Design the insulating housing round the three spring contacts of a 125 V socket adapter. Molten PVC will surround it at up to 20 MPa and must not get in. 100,000 a year.

Datum: socket face, middle of the slots.
- The front lies at depth 2 and the rear at 29, against a carrier. Room: 24 mm wide in front, 28 behind.
- Plug openings, seen from the front: 8.7 × 2.3 at −6.35 (left) and 7.0 × 2.3 at +6.35; blades are 1.65 thick. Earth prong 4.83, at −11.9.
- Blade contacts: 6.53 wide at depth 21; two shoulders facing forward at 15, from +3.9 to +4.5 in height and 1.3 to 2.3 either side of the slot's middle; lips 5.2 across at depth 7.4 with a blade in. A prised leaf may move 0.2 further.
- Earth contact: collar 6.9 wide from depth 3.7; riser 3.6 wide, front at 21.8.
- Carrier spigots, 6.3 long: two 6.91 × 10.96 at +0.35, one 8.76 square with 3.93 corners at −11.8, joined to a 3.91 wide rib reaching +6 at its root.

Each contact may push forward with 60 N.

Outside pressure settles the shape. I use PBT-GF30 V0, with rounded pockets and outer side walls of about 2.9 mm in front and 3.9 mm at the rear.

It is injection moulded in two halves. One forms the outside; the other forms pockets that open to the rear with 0.5° of draft, and shuts off in the front windows. The blades' windows are 2.0 mm wide, which passes a 1.65 mm blade.

The pocket mouths are 0.06 mm smaller than the spigots, so the joint closes tight. At depth 14.9 a step faces the blade contacts' shoulders. Ahead of it each room narrows from 6.0 to 5.2 mm, so its walls stop a prised lip about 0.15 mm beyond its working position.

The step has to take the 60 N. With a plain rounded room it would meet the shoulders only in the room's corners, on 0.23 mm² each: 60 / 0.46 = 130 MPa, about where PBT-GF30 breaks. So each leaf room is filled above +3.9 from the step forwards, save for a slot for the blade, 2.4 mm wide at the step and 2.2 at the window. The shoulders bear on 1.2 mm², at 50 MPa. For draft, the underside of the filling falls to +3.8 at the window.

The earth pocket tapers to a 7.0 mm seat that centres the 6.9 mm collar. Between line and neutral a 2.4 × 9 mm slot takes out thick plastic.

The model, in CadQuery:

```python
"""Contact housing."""

from math import cos, radians, sin, tan
import cadquery as cq

slot_pitch, slot_w, neutral_h, line_h = 12.7, 2.3, 8.7, 7.0
earth_z = -11.9
lobe_z, lobe_flank = -13.1, 10
draft = 0.5
core_front, core_rear = (11.7, 6.2, -6.4, 4.7), (13.7, 8.4, -7.8, 6.65)  # half width, top, underside, lobe radius
core_corner_r = 2.2
core_r = 0.8
face_wall, window_wall, window_land, earth_window = 2, 1.5, 0.15, 5.2
housing_end = 29
seam_land = 1.5
pocket_mouth, pocket_z = (6.85, 10.9, 1.5), 0.35  # a room is: width, height, corner radius
leaf_room_ws, leaf_room_h, leaf_room_r = (6, 5.2), 8.9, 2.2  # at the shoulders and at the window
ceiling_z, blade_way = 3.9, 2.4  # at the shoulders: top of the leaves' rooms, and width of the blade's slot above it
earth_pocket, earth_seat, earth_pocket_z, earth_seat_y = (8.7, 8.7, 3.9), (7, 7.2, 1.7), -11.8, 6
coring_w, coring_h, riser_way, riser_way_top, riser_way_r = 2.4, 9, 3.85, 6, 0.6
fit = 0.2
earth_strip = (0.8, 0.85)
shoulder_y = 15
base_y = 22.6
pocket_y = face_wall + window_wall
slope = tan(radians(draft))
slot_xs = (-slot_pitch / 2, slot_pitch / 2)
blade_slots = tuple(zip(slot_xs, (neutral_h, line_h)))


def across(y, x=0, z=0):
    """The plane across the adapter at depth y; its normal points to the socket face."""
    return cq.Workplane("XZ", origin=(x, y, z))


def at_depth(sketch, y):
    """A sketch moved to depth y, for a loft that starts from across(0)."""
    return sketch.moved(cq.Location((0, 0, -y)))


def core_outline(half, top, under, lobe):
    """Housing and carrier: a block for line and neutral, and a stem with a round foot for earth."""
    flank = radians(lobe_flank)
    foot = (lobe * cos(flank), lobe_z - lobe * sin(flank))
    right = [foot, (foot[0] + (under - foot[1]) * tan(flank), under), (half, under), (half, top)]
    left = [(-x, z) for x, z in reversed(right)]
    outline = cq.Workplane("XY").polyline(right + left).threePointArc((0, lobe_z - lobe), foot).wire().val()
    return cq.Sketch().face(outline).vertices("not <Y").fillet(core_corner_r).reset()


def room(size, grow=0):
    """A room in the core from its width, height and corner radius, larger by grow over both sides."""
    w, h, r = size
    return cq.Sketch().rect(w + grow, h + grow).vertices().fillet(r + grow / 2).reset()


def earth_mouth():
    """The earth room where it leaves the housing, with the way for its riser."""
    w, h, r = earth_pocket
    return (
        cq.Sketch()
        .push([(0, earth_pocket_z)])
        .rect(w, h)
        .reset()
        .vertices()
        .fillet(r)
        .reset()
        .push([(0, (earth_pocket_z + riser_way_top) / 2)])
        .rect(riser_way, riser_way_top - earth_pocket_z)
        .reset()
        .clean()
        .vertices(
            cq.selectors.BoxSelector(
                (-riser_way, earth_pocket_z + 1, -1), (riser_way, riser_way_top + 1, 1)
            )
        )
        .fillet(riser_way_r)
        .reset()
    )


def housing_block():
    sections = ((face_wall, core_front), (housing_end - seam_land, core_rear), (housing_end, core_rear))
    return (
        across(0)
        .placeSketch(*[at_depth(core_outline(*sizes), y) for y, sizes in sections])
        .loft(ruled=True)
        .faces("<Y")
        .edges()
        .fillet(core_r)
    )


def make_contact_housing():
    riser_y, step_y = base_y - earth_strip[0] - fit / 2, shoulder_y - fit / 2
    housing = housing_block()
    housing = housing.cut(
        across(housing_end).placeSketch(earth_mouth()).extrude(housing_end - riser_y, taper=draft)
    )
    for x in slot_xs:  # down to the step that stops the contacts' shoulders
        housing = housing.cut(
            across(housing_end, x, pocket_z)
            .placeSketch(room(pocket_mouth))
            .extrude(housing_end - step_y, taper=draft)
        )
    for x in slot_xs:  # the leaves' rooms are arched, and close in so that the walls stop the lips of a leaf that is prised
        sections = [
            at_depth(room((w, leaf_room_h + 2 * slope * (y - pocket_y), leaf_room_r)), y)
            for y, w in zip((step_y, pocket_y), leaf_room_ws)
        ]
        # a ceiling under the contacts' shoulders, so that they bear on the step with their whole faces
        below = (
            across(step_y, x, ceiling_z - leaf_room_h)
            .rect(2 * leaf_room_h, 2 * leaf_room_h)
            .extrude(step_y, taper=draft)
        )
        housing = housing.cut(across(0, x).placeSketch(*sections).loft().intersect(below))
    way_top = leaf_room_h / 2 + slope * (step_y - pocket_y)
    for x in slot_xs:  # the blade's slot in that ceiling
        housing = housing.cut(
            across(step_y, x, way_top / 2)
            .rect(blade_way, way_top)
            .extrude(step_y - pocket_y, taper=draft)
        )

    # coring between line and neutral
    housing = housing.cut(
        across(riser_y).slot2D(coring_h, coring_w, 90).extrude(riser_y - pocket_y, taper=draft)
    )

    # the earth pocket is nearly round, and ends in a seat for the contact's collar
    sections = (
        (housing_end, earth_pocket, 0),
        (earth_seat_y, earth_pocket, -2 * slope * (housing_end - earth_seat_y)),
        (pocket_y, earth_seat, 0),
    )
    housing = housing.cut(
        across(0, z=earth_pocket_z)
        .placeSketch(*[at_depth(room(size, grow), y) for y, size, grow in sections])
        .loft(ruled=True)
    )

    # windows, in which the mould shuts off
    for x, h in blade_slots:
        housing = housing.cut(
            across(pocket_y, x).rect(slot_w - 2 * window_land, h - window_land).extrude(window_wall)
        )
    r = earth_window / 2
    housing = housing.cut(
        across(pocket_y, z=earth_z)
        .moveTo(r, 0)
        .threePointArc((0, r), (-r, 0))
        .lineTo(-r, -r)
        .lineTo(r, -r)
        .close()
        .extrude(window_wall)
    )
    return housing


result = make_contact_housing()
```
